A robot's tool gets its signals and air through the back of the column, where an opening 40 mm wide and 112 mm high with 7 mm corners must be closed and carry one signal socket and two air unions. Each fitting has an M12 x 1 thread, a 14 mm hexagon outside and a 14 mm nut inside the opening. From the opening's centre, the 126 x 155 mm face round it has M4 threads 27 mm to each side and 56 mm up and down; the fittings see only the push and pull of a hand, the room is dry, and the yearly need is 25.

This is a flat cover with holes, so I laser-cut it from 2 mm 5052-H32 sheet and anodise it. A changed fitting then needs only a changed cutting file.

The plate is 68 x 140 mm and laps the opening by 14 mm all round. That puts the four 4.5 mm screw holes in the middle of the lap. The three fittings get 12.3 mm holes.

The nuts are tightened before the plate goes on, since no spanner fits beside them in the opening; there they need only clearance. A 14 mm hexagon is 16.2 mm across its corners, so a hole 10 mm off centre leaves 1.9 mm to the opening's side. The two air unions stand above each other, 25 mm apart, which leaves 8.8 mm between their hexagons. The signal socket stands on the other side of the centre line, 25 mm below the lower union.

CAD program (OpenSCAD, mm):

```openscad
// Port plate.

$fn = 96;

CLEARANCE_M4 = 4.5;
COVER_T = 2;
SHELF_Z = 340;
SHELF_T = 12;
TOP_Z = 507;
// the port for the tool's air and signals, and its plate
PORT_W = 40;
PORT_H = 112;
PORT_LAP = 14;
PORT_HOLE = 12.3;
SIDE_Z = (SHELF_Z + SHELF_T + TOP_Z) / 2;
CORNER_R = 5;

// (y, z) on a cross face, left and right at each height.
function pairs(y, heights) = [for (z = heights, side = [-1, 1]) [side * y, z]];

PORT_SCREWS = pairs(PORT_W / 2 + PORT_LAP / 2, [SIDE_Z - PORT_H / 2, SIDE_Z + PORT_H / 2]);
COLUMN_PORTS = [[-10, 395], [10, 420], [10, 445]];  // signals, air, air

module rounded_rectangle(w, h, r) {
    offset(r = r)
        square([w - 2 * r, h - 2 * r], center = true);
}

module holes(places, d) {
    for (p = places)
        translate(p)
            circle(d = d);
}

module plate() {
    rotate([90, 0, 90])
        linear_extrude(height = COVER_T)
            difference() {
                rounded_rectangle(PORT_W + 2 * PORT_LAP, PORT_H + 2 * PORT_LAP, CORNER_R);
                translate([0, -SIDE_Z]) {
                    holes(PORT_SCREWS, CLEARANCE_M4);
                    holes(COLUMN_PORTS, PORT_HOLE);
                }
            }
}

plate();
```
